Each of the four springs under a pressing table stands in one of these, 1,600 a year in all. The spring is 19 mm outside and pushes with up to 280 N on a seat 32 mm below the top face of a 4 mm steel plate, from which the part hangs in a 23.2 mm hole; below the plate it passes through a 25 mm hole in a casting. A 6 mm stud runs down the spring's middle, needs 0.75 mm of play all round, and carries a 12 mm washer that pulls up against the underside when the press is open.

It has to guide the spring, hold its seat and join the plate without standing above it. A piece turned from S235 bar does this in one chucking, and mild steel brazes to the plate.

The bore is 20 mm, so the spring has 0.5 mm all round. The body is 24 mm across, with a 2 mm wall, and clears the casting by 0.5 mm. A 23 mm neck, 4 mm long, fills the plate's thickness, and the 0.5 mm shoulder under it sets the height during brazing. The spring's 280 N shears a joint of 289 mm², about 1 MPa.

The floor is 2.5 mm thick, with a 7.5 mm hole that gives the stud its play and still leaves the 12 mm washer a ring to bear on.

CAD program (CadQuery, mm):

```python
"""Cup. Its rim is at z = 0."""

import cadquery as cq

CUP_D = 24
CUP_SPIGOT = 23
CUP_BORE = 20
CUP_FLOOR = 2.5
CUP_DEPTH = 32
TABLE_T = 4
STUD_HOLE = 7.5

cup = (
    cq.Workplane("XY")
    .circle(CUP_SPIGOT / 2)
    .extrude(-TABLE_T)
    .faces("<Z")
    .workplane()
    .circle(CUP_D / 2)
    .extrude(CUP_DEPTH + CUP_FLOOR - TABLE_T)
    .faces(">Z")
    .workplane()
    .hole(CUP_BORE, CUP_DEPTH)
    .faces(">Z")
    .workplane()
    .hole(STUD_HOLE)
)

result = cup
```
